- Holds one end of an empty drink can, which serves as the cabin of a toy cable car. A child pulls it out to change the can.
- Datum: the outer face of a support leg, on the pin's axis; distances run toward the can.
- Leg: a hexagonal eye, 3 mm across flats, from 0 to 3.2 mm. A ledge goes on under the pin to 4.9 mm.
- Can: its rim starts at 16.6 mm and its lid lies at 22.1 mm. The rim's inner wall rests on the pin, 1.5 mm above the axis.
- Load: 12.5 N downward from the rim, at about 17 mm, when the can is tugged.
- It must not work loose while the car runs and sways.
- 50,000 a year.

The load hangs 12.1 mm beyond the ledge, so bending decides. The eye and the rim allow about 3 mm of thickness. A solid 2.9 mm shank sees 12.5 × 12.1/2.39 = 63 MPa. That is close to acetal's yield, and ABS would be well past its own. Acetal also bends and recovers, but the margin is thin and has to be tested.

The shank is 21.5 mm long. It reaches 4.9 mm under the rim and stops 0.6 mm short of the lid.

A bead near the neck measures 3.12 mm. It sits 1.4 to 1.7 mm into the 3 mm eye and stays squeezed between the flats, so the pin holds by friction. I expect about 15 N of hold, which a child can overcome with finger and thumb. Some of it fades as the plastics relax, so it has to be tested on pins that have sat in the eye for weeks. Ramps on both sides let it in and out.

The head is 8 mm across. A 4 mm neck holds it 8 mm off the leg, so that finger and thumb close on the neck behind a 2 mm lip. A 5.4 mm head, 1.2 mm off the leg, would leave a lip of only 0.7 mm, which a fingernail catches but a fingertip doesn't, and a child can't pull 15 N with a nail. The mould parts through the axis, so bead and neck need no slides.

CAD program (CadQuery, mm):

```python
"""Can pin. Origin where its neck seats on the leg's eye; the shank points to -Z."""

from math import radians, tan
import cadquery as cq

SLIP = 0.1  # on the diameter of the pilot that leads a push fit
LEAD = 0.4  # lead-in chamfers
CAN_PIN_D, CAN_PIN_L, CAN_PIN_HEAD = 3, 21.5, (8, 2.3)
CAN_PIN_NECK = (4, 8)  # diameter, length; holds the head off the eye, with room for finger and thumb
CAN_PIN_BEAD = 0.12  # over the flats of the hexagonal eye, where it holds with about 15 N
BEAD_AT, BEAD_LAND, BEAD_RAMP = 1.4, 0.3, 0.9  # along the pin, from its neck

(d, h), (neck_d, neck_l) = CAN_PIN_HEAD, CAN_PIN_NECK
r, bead, back, front = (CAN_PIN_D - SLIP) / 2, (CAN_PIN_D + CAN_PIN_BEAD) / 2, -BEAD_AT, -BEAD_AT - BEAD_LAND
pin = (
    cq.Workplane("XZ")
    .moveTo(0, -CAN_PIN_L)
    .lineTo(r - LEAD * tan(radians(30)), -CAN_PIN_L)
    .lineTo(r, -CAN_PIN_L + LEAD)
    .lineTo(r, front - BEAD_RAMP)
    .lineTo(bead, front)
    .lineTo(bead, back)
    .lineTo(r, back + BEAD_RAMP)
    .lineTo(r, 0)
    .lineTo(neck_d / 2, 0)
    .lineTo(neck_d / 2, neck_l)
    .lineTo(d / 2, neck_l)
    .ellipseArc(d / 2, h, 0, 90)
    .close()
    .revolve(360, (0, 0, 0), (0, 1, 0))
)

result = pin
```
